We need a hose connection for the dust hopper of a CNC router. The hopper's bottom is 2 mm steel sheet, flat over 160 x 106 mm, and the connection points straight down from its middle.

The hose has a bore of 100 mm. Its end cuff covers 30 mm and is drawn tight with a band clamp. Chips and air must pass without a step to catch on; you may set the hole in the sheet to suit. Suction is 3 kPa at most, and the hose gets tugged when people clean under the machine. There is plenty of room below. We build 200 machines a year.

Steel tube of 100 mm outside diameter fits the hose directly. I take S235 with a 2 mm wall, the same thickness as the sheet, so both heat evenly when the joint is welded.

The bore is 96 mm, and the hole in the sheet is cut to the same size. The tube then butts against the sheet, and the inside runs through without a ledge.

It is 55 mm long: 30 mm for the cuff and 25 mm above it, which keeps the band clamp clear of the weld and leaves room for a screwdriver.

Sawing square is the only operation. There is no bead at the end, so the clamp alone holds the hose.

The part in CadQuery (millimetres):

```python
"""Hopper spigot."""

import cadquery as cq

SHEET = 2
SPIGOT_L = 55

HOPPER_PORT = 100
d = HOPPER_PORT

result = cq.Workplane("XY").circle(d / 2).circle(d / 2 - SHEET).extrude(SPIGOT_L)
```
